Link between the piston and tool plate of an air cylinder. All distances are from the plate's rear face, retracted.

- The rod butts on the plate. An M5 screw enters it by 8.3 mm.
- The housing starts at 7 mm. The rod must be held from turning within that gap while the screw is tightened.
- A cover begins at 10 mm, with a 10 x 14 mm lip seal and then a plain 10 mm bearing. The cover goes on over the plate end. The end stop can give 1.5 mm.
- The piston seats in a 10 mm pilot with its floor at 77 mm. An M8 x 1 thread runs 8.5 mm beyond, and nothing may protrude from it.
- Thrust is 491 N. The estimated pull at the front stop is 3.4 kN.
- The rod is exposed to room air and moisture.
- 20,000 are needed a year.

The surface that slides through the seal is also exposed to damp air, so I use stainless 303, which turns freely and needs no plating. It is ground to 9.96 mm for the 10 mm bearing.

The shoulder is at 77 mm, and an 8 mm stud follows, ending 0.5 mm inside the piston. A relief of 6.7 mm lets the thread finish and the shoulder seat squarely. It is the weakest section: 3,400 / 35.3 = 96 MPa. Radii of 0.5 mm soften its corners.

Two flats 8 mm apart and 5 mm long take a thin spanner in the gap. They run out in 30° ramps, so the seal passes over them without being cut. The ramps end 6.7 mm from the plate and never enter the cover, even when the stop gives. The M5 thread is 10 mm deep, so the screw clamps before it bottoms.

The model, in build123d:

```python
"""Piston rod. z = 0 is the end at the plate; the stud at the other end carries the piston."""

from math import radians, tan
from build123d import *

STROKE = 50
TRAVEL = STROKE + 0.5  # bumper to bumper; the stroke may run 0 to 1.5 over, never short
PLATE_GAP = 7  # closes on a finger: the host machine guards it
ROD_D = 10
M5 = (5, 0.8, 4.2)
M8_FINE = (8, 1, 7)
DRILL_POINT = 140
LEAD_ANGLE = 30  # lead-ins for seals, from the axis
CHAMFER = 0.3
RING_T = 1.2
RING_MARGIN = 1.8
COVER_FACE = RING_MARGIN + RING_T
COLLAR_L = 13.5
POCKET_DEPTH = 1.5
BUMPER_T = 3
BUMPER_PROUD = BUMPER_T - POCKET_DEPTH
PISTON_X = COVER_FACE + COLLAR_L + BUMPER_PROUD + TRAVEL
PILOT_L = 1.5
ROD_X = -PLATE_GAP  # the piston rod butts on the plate, so that it finds its own line between the guides
ROD_PLAY, ROD_CHAMFER = 0.04, 0.5
ROD_L = PISTON_X + PILOT_L - ROD_X
ROD_FLATS = 8
ROD_FLATS_L = 5
ROD_THREAD, ROD_DRILLED = 10, 11.5  # M5
STUD_L, STUD_RELIEF_D, STUD_RELIEF_W, STUD_RELIEF_R = 8, 6.7, 2, 0.5  # M8 x 1
BASED = (Align.CENTER, Align.CENTER, Align.MIN)


def lead(step):
    """Length of a seal's lead-in that rises by this step."""
    return step / tan(radians(LEAD_ANGLE))


def point_length(d):
    return d / 2 / tan(radians(DRILL_POINT / 2))


def drilled(d, depth):
    """A blind hole with its drill point, at the current locations."""
    Cylinder(d / 2, depth, rotation=(180, 0, 0), align=BASED, mode=Mode.SUBTRACT)
    with Locations((0, 0, -depth)):
        Cone(d / 2, 0, point_length(d), rotation=(180, 0, 0), align=BASED, mode=Mode.SUBTRACT)


def sunk(d, depth=None, sink=None):
    """A hole with a 90 degree chamfer at its mouth, at the current locations; without a depth it goes through."""
    mouth_r = sink / 2 if sink else d / 2 + CHAMFER
    Hole(d / 2, depth)
    Cone(mouth_r, d / 2, mouth_r - d / 2, rotation=(180, 0, 0), align=BASED, mode=Mode.SUBTRACT)


def tapped(thread, depth, drill_depth, sink=None):
    """A blind tapped hole at the current locations."""
    drilled(thread[2], drill_depth)
    sunk(thread[0], depth, sink)


def half_section(points):
    """The sketch of a round piece, from its (radius, z) corners."""
    with BuildSketch(Plane.XZ) as sketch:
        with BuildLine():
            Polyline(*points, close=True)
        make_face()
    return sketch.sketch


r, stud_r, relief_r = (ROD_D - ROD_PLAY) / 2, M8_FINE[0] / 2, STUD_RELIEF_D / 2
neck, tip, flat_depth = ROD_L + STUD_RELIEF_W, ROD_L + STUD_L, (ROD_D - ROD_FLATS) / 2
with BuildPart() as rod:
    revolve(half_section([(0, 0), (r - ROD_CHAMFER, 0), (r, lead(ROD_CHAMFER)), (r, ROD_L - CHAMFER), (r - CHAMFER, ROD_L), (relief_r, ROD_L),
                          (relief_r, neck), (stud_r, neck), (stud_r, tip - (stud_r - relief_r)), (relief_r, tip), (0, tip)]), Axis.Z)
    roots = rod.edges().filter_by(GeomType.CIRCLE).group_by(SortBy.RADIUS)[0].sort_by(Axis.Z)[:2]
    fillet(roots, STUD_RELIEF_R)
    with Locations(Rot(180, 0, 0)):
        tapped(M5, ROD_THREAD, ROD_DRILLED)
    # Spanner flats, with a ramp that the rod seal passes over
    with BuildSketch(Plane.XZ):
        Polygon((ROD_FLATS / 2, 0), (ROD_D / 2, 0), (ROD_D / 2, ROD_FLATS_L + lead(flat_depth)), (ROD_FLATS / 2, ROD_FLATS_L), align=None)
        mirror(about=Plane.YZ)
    extrude(amount=r, both=True, mode=Mode.SUBTRACT)

result = rod.part
```
